Design the layer that closes the right pole of a two-pole 240 V breaker and forms half of the wall toward the left pole. It fills the space from 3 to 12.7 mm inboard of the pole's middle; the pole's works need it hollow to 8.5 mm, and the arc chute, from (41, 77) to (50.2, 88), reaches 9.3 mm. Positions are (depth behind the front shoulder, height above the load end). Sleeves of 5.4 mm from the opposite half reach about 3 mm past the seam at (31.5, 98), (4.7, 68.5) and (47, 56.5). The handle's 2.5 mm trunnion ends 7 mm inboard at (2.5, 85.5). A 4 mm trip bar crosses at (17.5, 67), and its lever, 4 mm wide, swings astride the plane between the poles. So does a solenoid 10 mm wide, from (10, 39.6) to (28, 49.8). When the switch opens, one cheek of its contact carrier, 3.7 to 4.9 mm inboard, must come to rest at (35.9, 71.5). The left pole's layer brings 5.4 mm dowels, 1.4 mm high, at the two lower sleeve positions. Arc gas is present. Yearly need: 300,000.

Both faces of this layer do work: one closes the pole, the other houses half of the shared trip parts. BMC insulates and does not melt beside an arc. Pockets on either face open straight across the pole, with half a degree of draft, so a two-part mould forms them.

The cavity stops 8.5 mm inboard and leaves a 4.2 mm wall; the arc chute's pocket goes to 9.4 mm and leaves 3.3 mm. On its far side a recess 2.2 mm deep gives the 4 mm lever 0.2 mm of side play. The solenoid's recess is 5.1 mm deep; it lies below the main cavity, where there is more material. The trip bar turns in a plain 4.25 mm hole.

A ledge sloping 25 degrees stands up from the cavity wall to 3.2 mm from the pole's middle. It therefore reaches under the full width of the carrier's cheek and stops it open.

Bores of about 5.6 mm take the sleeves of the opposite half. Two recesses 1.6 mm deep take the left layer's dowels with 0.2 mm to spare at the end, so the flat faces meet first.

The model, in CadQuery:

```python
"""Right cover."""

from math import atan2, copysign, cos, degrees, dist, hypot, radians, sin, tan
import cadquery as cq

PITCH, HEIGHT, BACK, NOSE = 25.4, 107.5, 52, 57
HALF, SEAM, DRAFT, WALL, STEP = PITCH / 2, -3, 0.5, 2.4, 0.25
ROOM, PAD, SURROUND, RELIEF = 8.5, 5.1, 9, 1.7  # half widths of cavity, bearing pads and surround; depth of the side reliefs
FACE, SURROUND_TOP, BLOCK, BLOCK_Z = -7, 101.6, -12.5, 44.5
FOOT, HEEL_Y, HEEL_Z = 53.5, 43.1, 33.25  # the heel keeps the pigtail down in its channel
MODULE_Z = 38
SLOT, SLOT_Y, NOSE_Z = 3, 42, 88  # bus slot of the one-inch plug-on pattern (UL 67), for a 2.4 blade
RIVET_D = 2.5
SPIGOT = 3.2  # sleeves cross the seam and give each rivet of a pole 6.4 of creepage
DOWEL = 1.5  # two more locate one pole on the other
PIVOT = (31.5, 98)  # the cradle turns on the sleeve of the top rivet
POLE_RIVETS, MODULE_RIVETS = [(4.7, 68.5), (47, 56.5)], [(9.3, 3.9), (37, 3.9)]
RIVETS = [PIVOT] + POLE_RIVETS + MODULE_RIVETS
HUB = (2.5, 85.5)
HUB_R = 9
TILT = 19
TRUNNION_D, TRUNNION_L = 2.5, 14
SEAT_R, SEAT_ANGLE, OPEN_ANGLE, TRIP_ANGLE = 16, 9, -51, 20
LEDGE_ANGLE = -25
THICK = 1.52
MEDIUM = 1.21
THIN = 0.76
CARRIER_L = 29.4
KEEL = 1.4
TIP_R = 1
SLEEVE_D = 5.4
JAW_Y = SLOT_Y - MEDIUM / 2
JAW_Z = 95
JAW_H = 8
JAW_WALL = 37.4
CHUTE_Y, CHUTE_Z, CHUTE_H, INNER_BACK, FLUE_Y = 41, 77, 11, 50.3, 46.8
RAIL_Y, RAIL_Z, RAIL_W = 46.3, 41.5, 10
LATCH_Z = 61.5
TAIL_STOP = 7.4
STRAP_W = 7
STRAP_Z = 48.5
STRAP_FRONT = 11.5
STRAP_REAR = 36.7
STRAP_END = 40.5
CALIBRATE = (23, 44.5)
SHAFT = (17.5, 67)
SHAFT_D = 4
TOE_STOP = 2.3
COIL_Z, FRAME_Y, FRAME_L, FRAME_W, FRAME_DROP, FRAME_RISE = 45.4, 10, 18, 10, 5.8, 4.4
PLUNGER_Y = 8.5
PLUNGER_L = 22.5
LUG_X = (-14.3, 0, 14.3)
TANG_W = 6.8
TANG_Y = 9.7
TANG_TOP = 36.5
RIB_W = 5
RIB_Z = 33.5


def polar(origin, length, angle):
    return origin[0] + length * cos(radians(angle)), origin[1] + length * sin(radians(angle))


def bearing(start, end):
    return degrees(atan2(end[1] - start[1], end[0] - start[0]))


def turned(point, centre, angle):
    return polar(centre, dist(centre, point), bearing(centre, point) + angle)


SEAT_OFF = polar(HUB, SEAT_R, SEAT_ANGLE + TILT)
TIP = (CARRIER_L - TIP_R, KEEL + TIP_R)
LEDGE = polar(polar(SEAT_OFF, hypot(*TIP), OPEN_ANGLE + bearing((0, 0), TIP)), TIP_R, LEDGE_ANGLE - 90)


def rect(u0, u1, v0, v1):
    return [(u0, v0), (u1, v0), (u1, v1), (u0, v1)]


def drafted(points, start, end, radius=0):
    """A moulded feature, which narrows by the draft from start to end.

    The points run anticlockwise. Corners are rounded; a third number gives a corner its own radius.
    """
    low, high = min(start, end), max(start, end)
    inset = (high - low) * tan(radians(DRAFT))
    insets = (0, inset) if end > start else (inset, 0)
    corners, faces = [], []
    for i, (u, v, *own) in enumerate(points):
        before = bearing(points[i - 1], (u, v))
        after = bearing((u, v), points[(i + 1) % len(points)])
        turn = (after - before + 180) % 360 - 180
        middle, bend = before + turn / 2, copysign(1, turn)
        if r := (own or [radius])[0]:  # the rounding is part of a cone
            centre = polar((u, v), r / cos(radians(turn / 2)), middle + 90 * bend)
            radii = [r - bend * d for d in insets]
            arcs = [[polar(centre, size, a - 90 * bend) for a in (before, middle, after)] for size in radii]
            cone = cq.Solid.makeCone(radii[0], radii[1], high - low, cq.Vector(*centre, low), cq.Vector(0, 0, 1), abs(turn))
            cone = cone.rotate(cq.Vector(*centre, 0), cq.Vector(*centre, 1), (before if bend > 0 else after) - 90 * bend)
            faces.append(cq.Workplane(obj=cone).faces("%CONE").val())
        else:
            arcs = [[polar((u, v), d / cos(radians(turn / 2)), middle + 90)] for d in insets]
        corners.append([[cq.Vector(*p, z) for p in arc] for arc, z in zip(arcs, (low, high))])

    for (lower, upper), (next_lower, next_upper) in zip(corners, corners[1:] + corners[:1]):
        side = [lower[-1], next_lower[0], next_upper[0], upper[-1]]
        faces.append(cq.Face.makeFromWires(cq.Wire.makePolygon(side, close=True)))
    for ring in zip(*corners):
        edges = []
        for arc, following in zip(ring, ring[1:] + ring[:1]):
            if len(arc) == 3:
                edges.append(cq.Edge.makeThreePointArc(*arc))
            edges.append(cq.Edge.makeLine(arc[-1], following[0]))
        faces.append(cq.Face.makeFromWires(cq.Wire.assembleEdges(edges)))
    return cq.Workplane(obj=cq.Solid.makeSolid(cq.Shell.makeShell(faces)))


def drafted_disc(centre, d, start, end):
    """A round moulded feature, which narrows by the draft from start to end."""
    length = abs(end - start)
    cone = cq.Solid.makeCone(d / 2, d / 2 - length * tan(radians(DRAFT)), length,
                             cq.Vector(*centre, start), cq.Vector(0, 0, copysign(1, end - start)))
    return cq.Workplane(obj=cone)


def tang_rib(top):
    """Runs across under the poles, seats the tangs and keys the module"""
    front, rear = TANG_Y - RIB_W / 2, TANG_Y + RIB_W / 2
    return [(front, top), (front, RIB_Z, 0.8), (rear, RIB_Z, 0.8), (rear, top)]


def layer_outside():
    """The outer form of half a pole."""
    body = [(0, MODULE_Z), *tang_rib(MODULE_Z), (HEEL_Y, MODULE_Z), (HEEL_Y, HEEL_Z),
            (44.6, HEEL_Z), (46.5, 35.5), (FOOT, 35.5, 1), (FOOT, 47.5, 1), (BACK, 49.5, 1), (BACK, NOSE_Z - 1.5, 1),
            (NOSE, NOSE_Z + 1, 1), (NOSE, HEIGHT, 0.5), (0, HEIGHT, 1)]
    surround = [(1, SURROUND_TOP), (FACE, SURROUND_TOP, 1), (FACE, 66.3), (BLOCK, 65.4, 0.4), (BLOCK, BLOCK_Z, 0.4), (1, BLOCK_Z)]
    crown, step_w, step_end = 8, 4.2, 22  # slight steps on surround and shoulder
    recesses = [  # outline, depth and corner radius
        ([(27, HEIGHT + 1), (27, 98), (41.5, 98), (48, NOSE_Z + 2.5), (NOSE + 1, NOSE_Z - 8), (NOSE + 1, HEIGHT + 1)], RELIEF, 0),
        ([(-1, SURROUND_TOP + 0.3), (STEP, SURROUND_TOP + 0.3), (STEP, HEIGHT - STEP, 0.8), (step_end, HEIGHT - STEP),
          (step_end, HEIGHT + 1), (-1, HEIGHT + 1)], step_w, 0),
        # trip bar, solenoid and plunger lie between the two inner layers
        ([(TOE_STOP, 42.5), (12, 42.5), (22, 65, 2), (22, 71.2, 3), (14, 71.2, 3), (TOE_STOP, 49.5)], 2.2, 0.6),
        (rect(FRAME_Y - 0.12, FRAME_Y + FRAME_L + 0.12, COIL_Z - FRAME_DROP - 0.1, COIL_Z + FRAME_RISE + 0.1), FRAME_W / 2 + 0.1, 0),
        (rect(FRAME_Y, PLUNGER_Y + PLUNGER_L + 0.03, COIL_Z - 2, COIL_Z + 2), 2, 0),
        (rect(21, 26, MODULE_Z - 1, COIL_Z + 2), 7.2, 0),
        (rect(TANG_Y - THICK / 2 - 0.1, TANG_Y + THICK / 2 + 0.1, RIB_Z - 1, TANG_TOP + 0.15), TANG_W / 2 + 0.15, 0)]
    form = (
        drafted(body, SEAM, -HALF)
        .union(drafted(surround, SEAM, -crown))
        .union(drafted(surround, SEAM, -SURROUND).translate((STEP / 2, -STEP / 2, 0)))
    )
    for points, depth, radius in recesses:
        form = form.cut(drafted(points, -HALF, depth - HALF, radius))
    for rivet in POLE_RIVETS:
        form = form.cut(drafted_disc(rivet, SLEEVE_D + 0.1, -HALF, 0.1 - HALF + DOWEL))
    return form


bed, gap = STRAP_Z - THICK / 2, THICK / 2 + 0.1
stop = [turned((PIVOT[0], LATCH_Z + rise), PIVOT, TRIP_ANGLE) for rise in (-2.2, 3.6)]  # for the cradle; it walls the flue off from the latch
tang_x = LUG_X[2] - HALF
pockets = [  # outline, half width and corner radius
    ([(WALL, 51.5), (42.9, 50.3), (42.9, 60.6, 1), *stop, (FLUE_Y, stop[1][1], 1.5), (FLUE_Y, 60.6), (INNER_BACK, 60.6),
      (INNER_BACK, 91), (JAW_WALL, 91), (JAW_WALL, HEIGHT - WALL, 2), (WALL, HEIGHT - WALL), (WALL, 72.3), (13.4, 72.3), (13.4, 64.8),
      (TAIL_STOP, 64.8), (TAIL_STOP, 59.3), (WALL, 59.3)], ROOM, 0.6),
    (rect(FACE - 1, 0, HUB[1] - 7.41, HUB[1] + 7.05), PAD, 0),  # handle window, with overtravel to reset
    (rect(CHUTE_Y - 0.2, INNER_BACK, CHUTE_Z - 0.2, CHUTE_Z + CHUTE_H + 0.2), ROOM + THIN + 0.1, 0),
    (rect(INNER_BACK - 1, BACK + 1, 62, 65), 5, 0),  # arc vent
    (rect(JAW_Y - 1.3, 52.5, JAW_Z - 0.12, JAW_Z + JAW_H + 0.12), 6.8, 0),
    (rect(20.5, 31, HEIGHT - 0.5, HEIGHT + 1), 9.5, 0),  # panel in the end face
    (rect(4.5, 5.7, HEIGHT - 0.8, HEIGHT + 1), 4.2, 0),
    (rect(STRAP_FRONT - gap, STRAP_REAR + gap, bed - 0.05, 52), STRAP_W / 2 + 0.15, 0),
    (rect(STRAP_FRONT + 3, STRAP_REAR - 3.5, bed - 1, bed + 1), STRAP_W / 2 + 0.15, 0),  # the strap springs into this
    ([(STRAP_REAR - gap, STRAP_END), (STRAP_REAR + gap, STRAP_END), (STRAP_REAR + gap, bed + 1), (STRAP_REAR - gap - 2, bed + 1),
      (STRAP_REAR - gap, bed - 1)], STRAP_W / 2 + 0.15, 0),  # the strap shuts this slot against arc gas
    (rect(CALIBRATE[0] - 3.2, CALIBRATE[0] + 3.2, MODULE_Z - 1, CALIBRATE[1] + 0.04), 3.2, 0),
    (rect(STRAP_REAR - 2.2, 41.3, MODULE_Z - 1, 44.5), PAD, 0.6),  # well of the load wire
    (rect(10, 17.4, MODULE_Z + WALL, 45), PAD, 0.6),
    (rect(RAIL_Y - 0.35, FOOT + 1, RAIL_Z - 3.15, RAIL_Z + 3.15), RAIL_W / 2 + 0.15, 0),
    (rect(BLOCK + WALL, 0, 47, 63), SURROUND - WALL, 0.6),
    (rect(FACE + WALL, 0, 65.5, 75.5), SURROUND - WALL, 0.6),
    (rect(FACE + WALL, 0, 96, 99.2), SURROUND - WALL, 0.6)]
sleeve_end = -THICK / 2 - 0.12

layer = layer_outside()
for points, depth, radius in pockets:
    layer = layer.cut(drafted(points, SEAM, -depth, radius))
layer = layer.cut(drafted_disc(HUB, 2 * HUB_R + 0.6, SEAM, -PAD))

lead_in = (
    cq.Workplane("XZ", origin=(0, HEIGHT, 0))
    .polyline([(BACK + 0.05, -SLOT), (NOSE + 1, -9.3), (NOSE + 1, 9.3), (BACK + 0.15, SLOT)])
    .close()
    .extrude(HEIGHT - CHUTE_Z)
)
layer = (
    layer.cut(lead_in)
    .union(drafted_disc(HUB, 10, -ROOM, -PAD))
    .union(drafted(rect(18.5, 21.5, 81, 91), -ROOM, -(PAD + 0.1), 0.8))  # guides the carrier
    .cut(drafted_disc(HUB, TRUNNION_D + 0.25, -PAD, -(TRUNNION_L / 2 + 0.2)))
    .union(drafted_disc(PIVOT, 8.6, -ROOM, sleeve_end))
    .cut(drafted_disc(PIVOT, SLEEVE_D + 0.2, sleeve_end, SEAM - SPIGOT - 0.2))
)
for rivet in POLE_RIVETS:
    layer = layer.cut(drafted_disc(rivet, SLEEVE_D + 0.16, SEAM, SEAM - SPIGOT - 0.1))

# a tongue laps the seam beside live parts
layer = layer.cut(drafted(rect(JAW_WALL - 0.1, JAW_WALL + 1.3 + 0.1, 91.8 - 1, 103 + 0.1), SEAM, SEAM - SPIGOT - 0.1))
layer = layer.union(
    drafted(rect(TANG_Y - THICK / 2, TANG_Y + THICK / 2, RIB_Z + 0.2, TANG_TOP), SEAM, tang_x - TANG_W / 2 - 0.15)  # ends the socket
)
for rivet in RIVETS:
    layer = layer.cut(drafted_disc(rivet, RIVET_D + 0.4, SEAM + SPIGOT, -(HALF + DOWEL)))

shaft = cq.Workplane("XY", origin=(0, 0, -HALF)).center(*SHAFT).circle((SHAFT_D + 0.25) / 2).extrude(2 * HALF)
layer = layer.cut(shaft)
front, rear = (polar(LEDGE, run, LEDGE_ANGLE) for run in (-1, 8.5))
layer = layer.union(
    drafted([front, (front[0], 65.5, 0.6), (rear[0], 65.5, 0.6), rear], -ROOM, -3.2)  # stops the open carrier
)

result = layer
```
